- Closes the middle of a driven wheel on an indoor warehouse robot, and keeps dust off the screw that holds the wheel.
- Wheel: a round recess, 42 mm across and 15 deep, in its outer face. The recess's floor is the datum.
- Inside the recess: a washer 30 mm across and a screw head, together 7.4 high.
- The wheel turns at up to 88 rpm. No load but knocks and vibration.
- A fitter must get it off with a screwdriver, and put it back, each time the wheel is changed.
- Needed: 600 a year.

The cap has to hold by itself and still come off, so it grips through an O-ring instead of a hard press fit. The body is 41.8 mm across, loose in the 42 mm recess. A groove with a 39 mm floor takes a 39 x 2 ring; the gap left is 1.5 mm, which squeezes the cord by 25%.

The ring shuts the recess 7 mm before the cap seats. Without a vent, the cap won't stay home when it is pushed in: the air caught behind it, squeezed from about 17 to 7.5 cm3, pushes back with some 180 N until it has seeped out under the washer; the ring grips with only some tens of newtons. So the cap has a vent: a 1.5 mm hole drilled through its side into the bore, 10.6 mm up. That is above the ring, so the air gets out, and under the lip, which keeps dust away.

Acetal rod is turned in one piece, with no mould to pay off at 600 a year. It doesn't rust and stands knocks.

The cap rests on the recess's floor. A bore of 32 x 12.5 mm clears the washer and leaves 5 mm over the screw. The 44 mm lip starts 16 mm up, so it stands 1 mm off the wheel's face: that gap takes the screwdriver's blade.

The model, in FreeCAD:

```python
"""Hub cap."""

import FreeCAD as App
import Part
from FreeCAD import Vector

CAP_D = 42
HUB_CAP = [(16, 0), (CAP_D / 2 - 0.1, 0, 0.5), (CAP_D / 2 - 0.1, 16), (22, 16), (22, 18, 0.5), (0, 18), (0, 12.5), (16, 12.5)]  # with a lip to prise it off
CAP_RING, CAP_GROOVE = 39, (6, 8.65)  # O-ring 39 x 2, squeezed 25%
VENT_D, VENT_Z = 1.5, 10.6  # above the ring, to let out the air that it traps


def oblong(u0, u1, v0, v1):
    return [(u0, v0), (u1, v0), (u1, v1), (u0, v1)]


def chamfered(profile):
    """A half section with its chamfers drawn out."""
    points = []
    for before, p, after in zip([profile[-1], *profile], profile, [*profile[1:], profile[0]]):
        at = Vector(p[0], 0, p[1])
        if len(p) > 2:
            points += [at + (Vector(q[0], 0, q[1]) - at).normalize() * p[2] for q in (before, after)]
        else:
            points.append(at)
    return points


def turn(profile):
    points = chamfered(profile)
    face = Part.Face(Part.makePolygon(points + points[:1]))
    return face.revolve(Vector(0, 0, 0), Vector(0, 0, 1), 360)


cap = turn(HUB_CAP)
cap = cap.cut(turn(oblong(CAP_RING / 2, CAP_D, *CAP_GROOVE)))
vent = Part.makeCylinder(VENT_D / 2, CAP_D, Vector(0, 0, VENT_Z), Vector(1, 0, 0))
cap = cap.cut(vent)  # through one side only

result = cap.removeSplitter()
Part.show(result)
```
